A filter cartridge is clamped by a central M12 stud, which needs an anchor above the open gas inlet.

- Datum: inlet axis and the top face of the steel seat plate round it.
- Inlet: a pipe, 114.3 mm outside, ending level with the datum. Gas must rise freely out of it.
- Feet: on the seat plate, outside the pipe and inside the cartridge's 200 mm bore.
- Stud: screwed into an M12 weld nut under the anchor's top. The nut is 19 mm across flats and 22 mm across corners, with a 14.7 mm pilot.
- On top: a sheet metal spray hat, clamped by a nut. Its flat is 66 mm across, and its 150 mm rim hangs 45.6 mm below the flat. The rim must stay above four fins 60 mm high.
- Pull: 3 kN from the cartridge's seals, plus 50 kPa on 222 mm diameter (1.9 kN), together 4.9 kN upward.
- The stud must be earthed to the seat plate.
- Oil mist and water vapour, 5 to 80 °C.
- 300 a year.

The anchor has to straddle a 114 mm pipe and still fit under a small hat, so it is an A-frame: one 50 mm strip of 5 mm S235, laser cut and bent four times. Bent strip needs no joints of its own, and mild steel welds to nut and seat plate, which also earths the stud.

The legs slope at 68°. They stand outside the pipe at the bottom and meet in a top only 36 mm wide underneath. Between the 6 mm bends that leaves 28 mm flat, room for the nut's 22 mm corners. The nut sits below, so the stud pulls it against the plate and not off its weld. Its pilot enters a 14.8 mm hole.

The height of 110 mm holds the hat's rim 64 mm above the seat, over the 60 mm fins.

The feet end 90 mm from the axis; their corners, at 93 mm, clear the cartridge's bore by 6.6 mm. The top bends hardest across the pilot's hole, which leaves 35.2 mm of the width: 2,450 N a side, about 10 mm from nut to leg, on 35.2 x 5² / 6 = 147 mm³ gives some 167 MPa, about 70% of the 235 MPa that S235 bears.

The part in FreeCAD (millimetres):

```python
"""Bridge. An A-frame over the inlet that takes the pull of the stud down to the seat."""

import FreeCAD as App
import Part
from FreeCAD import Vector
from math import radians, tan

PLATE_T = 5
BRIDGE_W, BRIDGE_H, BRIDGE_TOP, BRIDGE_SPAN, BRIDGE_ANGLE, BRIDGE_BEND = 50, 110, 36, 180, 68, 6
PILOT_HOLE = 14.8

rise = BRIDGE_H - PLATE_T
knee = BRIDGE_TOP / 2
heel = knee + rise / tan(radians(BRIDGE_ANGLE))
mitre = PLATE_T * tan(radians(BRIDGE_ANGLE / 2))


def edges_at(shape, corners):
    """The edges across the width at the given (x, z) corners, on both legs."""
    centres = [Vector(side * x, 0, z) for x, z in corners for side in (-1, 1)]
    return [e for e in shape.Edges if any(e.CenterOfMass.distanceToPoint(c) < 0.01 for c in centres)]


under = [(knee, rise), (heel, 0), (BRIDGE_SPAN / 2, 0)]
over = [(BRIDGE_SPAN / 2, PLATE_T), (heel + mitre, PLATE_T), (knee + mitre, BRIDGE_H)]
half = under + over
outline = half + [(-x, z) for x, z in reversed(half)]
points = [Vector(x, -BRIDGE_W / 2, z) for x, z in outline]
profile = Part.Face(Part.makePolygon(points + points[:1]))
bridge = profile.extrude(Vector(0, BRIDGE_W, 0))

inside = [(knee, rise), (heel + mitre, PLATE_T)]
outside = [(knee + mitre, BRIDGE_H), (heel, 0)]
bridge = bridge.makeFillet(BRIDGE_BEND, edges_at(bridge, inside))
bridge = bridge.makeFillet(BRIDGE_BEND + PLATE_T, edges_at(bridge, outside))

result = bridge.cut(Part.makeCylinder(PILOT_HOLE / 2, BRIDGE_H + 1))
Part.show(result)
```
